This is the top plate of a lift platform that carries a robot arm. Positions count from the arm's axis. The arm's foot is 220 mm across and 14 mm thick, with six M10 x 25 screws on a 200 mm circle, the first at 30° from the crosswise line, and 8 mm pins at 60° and 180°. It brings 80 kg and a tilting moment of 841 N m. A 93 x 43 mm connector hangs through the plate at the axis. An air filter's cover stands 156 mm forward, with M4 screws 35 mm to each side and two air tubes between. The 160 x 100 mm tower, centred 905 mm forward, and a carriage plate 232 mm wide, with its rear face 766 mm forward, pass through. Below lie two welded beams, 60 mm wide and 356 mm over their outsides, with ribs under the foot. A 20 mm bulkhead, welded in between the beams, bolts to the carriage plate's rear face. 40 a year.

The arm's foot needs a flat seat with threads, on a plate that welding will have warped. So the blank is laser cut from 10 mm S235 and welded to beams, ribs and bulkhead. Only then is it drilled, tapped and reamed, and the rear 221 mm ground 0.5 mm deep across the full width.

That leaves 9.5 mm under the foot. The M10 screws reach 11 mm past it, so they use the whole thickness. The tilting moment adds 4 × 841 / (6 × 0.2) = 2.8 kN to the most loaded screw, little for M10.

The plate is 356 mm wide, flush with the beams, and 1,090 mm long. A 236 x 198 mm window lets tower and carriage plate through, with 2 mm to spare on each side of the carriage. A 104 x 54 mm window clears the connector by about 5 mm. The air tubes have a 40 mm hole between two 4.5 mm screw holes. The two rear corners have a radius of 130 mm.

The part in build123d (millimetres):

```python
"""Deck. The arm's axis is at x = 0, y = 1490; forward is -y, and the underside lies on z = 0."""

import math
from types import SimpleNamespace as Sizes
from build123d import *

CLEAR = {2.5: 2.9, 3: 3.4, 4: 4.5, 5: 5.5, 6: 6.6, 8: 9, 10: 11, 12: 13.5, 16: 17.5}  # ISO 273 medium
DECK, ARM_SEAT = 1550, 0.5  # top of the deck; depth of the arm's seat, which is ground after welding
ARM_AT = (0, 1490, DECK - ARM_SEAT)  # J1 axis on its seat
ARM_FOOT = Sizes(d=220, t=14, pcd=200, screws=6, pocket=160, turn=30, dowel=(8, 20), dowel_angles=(30, 150))
HOOD = Sizes(d=76, y=-156, height=86, tip=132, foot=88, room=82)  # cover of the air filter on the deck
ARM_PLUG = Sizes(z=5, plate=(70, 30, 3), posts=(62, 22), post=25, cutout=(30, 17.5), screws=(41.5, 16), flange=46.5, body=(36.5, 21.5), high=29, nose=15, hood=60, gland=(32, 20), entry=-66, window=(52, 27))
TOWER = Sizes(w=160, d=100, wall=6, y=585, foot=20, top=1854, lid=8, foot_w=400, bolt_x=160, gusset=10)
TOWER_FACE = TOWER.y + TOWER.d / 2
RAIL_BAR = Sizes(x=75, w=50, t=25, z0=350, z1=1730)
RUNNER = Sizes(w=60, top=45, gap=6, length=98, pitch=40, thread=10, z=(1340, 1640))
RAIL_FACE = TOWER_FACE + RAIL_BAR.t
CARRIAGE = Sizes(w=232, t=19, skim=1, band=(1405, 1556), y=RAIL_FACE + RUNNER.top, z0=1290, z1=1690, spot=(14, 3), cable=18, cable_x=107, cable_z=(1470, 1495), fixture=(60, 40))  # t at the milled seats, above and below the band
BULKHEAD = Sizes(t=20, proud=2, screw_x=(30, 85), screw_z=42, dowel=(8, 24), dowel_x=45)  # the welded platform is bolted to the finished carriage plate through it
PLATFORM = Sizes(half=178, y0=510, y1=1600, nose=130, deck=10, beam=(60, 120), beam_end=1460, floor=3, band=44, band_gap=3, band_t=1.5)


def circle(d, count, z=0, start=0):
    """Points on a bolt circle."""
    turns = [math.radians(start + 360 * k / count) for k in range(count)]
    return [(d / 2 * math.cos(t), d / 2 * math.sin(t), z) for t in turns]


def outline(*points):
    """A closed outline through (x, y) or (x, y, corner radius)."""
    with BuildSketch() as sketch:
        with BuildLine():
            Polyline(*[p[:2] for p in points], close=True)
        make_face()
        for p in points:
            if len(p) > 2:
                fillet(sketch.vertices().sort_by_distance((p[0], p[1], 0))[0], p[2])
    return sketch.sketch


def block(x0, x1, y0, y1, z0, z1):
    return Solid.make_box(abs(x1 - x0), abs(y1 - y0), abs(z1 - z0), Plane((min(x0, x1), min(y0, y1), min(z0, z1))))


def foot_screws(z=0):
    return circle(ARM_FOOT.pcd, ARM_FOOT.screws, z)


def foot_dowels(z=0):
    return [circle(ARM_FOOT.pcd, 1, z, angle)[0] for angle in ARM_FOOT.dowel_angles]


def centred(x, y, r=0):
    return rectangle(-x, x, -y, y, r)


def rectangle(x0, x1, y0, y1, r=0):
    return outline(*[(*p, r) if r else p for p in ((x0, y0), (x1, y0), (x1, y1), (x0, y1))])


def plate(shape, t, holes=(), windows=()):
    """A flat piece on z = 0; holes are (d, points)."""
    with BuildPart() as part:
        with BuildSketch():
            add(shape)
            for window in windows:
                add(window, mode=Mode.SUBTRACT)
            for d, points in holes:
                with Locations(*[p[:2] for p in points]):
                    Circle(d / 2, mode=Mode.SUBTRACT)
        extrude(amount=t)
    return part.part


BULKHEAD_Y = CARRIAGE.y + CARRIAGE.t
BETWEEN_BEAMS = PLATFORM.half - PLATFORM.beam[0]


def platform_outline():
    p = PLATFORM
    return outline((-p.half, p.y0), (p.half, p.y0), (p.half, p.y1, p.nose), (-p.half, p.y1, p.nose))


def tower_window():
    return rectangle(-BETWEEN_BEAMS, BETWEEN_BEAMS, PLATFORM.y0 + 18, BULKHEAD_Y + BULKHEAD.proud)


def on_deck(points):
    return [(ARM_AT[0] + p[0], ARM_AT[1] + p[1]) for p in points]


def hood_screws(z=0):
    return [(x, y + HOOD.y, z) for x, y, _ in circle(HOOD.d - 6, 2)]


DECK_SEAT_Y = ARM_AT[1] - ARM_FOOT.d / 2 - 1

p = PLATFORM
on_foot = lambda points: on_deck([tuple((Rot(0, 0, ARM_FOOT.turn) * Pos(q)).position) for q in points])
with BuildPart() as deck:
    add(plate(platform_outline(), p.deck, [(10, on_foot(foot_screws())), (ARM_FOOT.dowel[0], on_foot(foot_dowels())), (CLEAR[4], on_deck(hood_screws())), (40, on_deck([(0, HOOD.y)]))],
              [tower_window(), Pos(*ARM_AT[:2]) * centred(*ARM_PLUG.window, 6)]))
    add(block(-p.half, p.half, DECK_SEAT_Y, p.y1, p.deck - ARM_SEAT, p.deck), mode=Mode.SUBTRACT)

result = deck.part
```
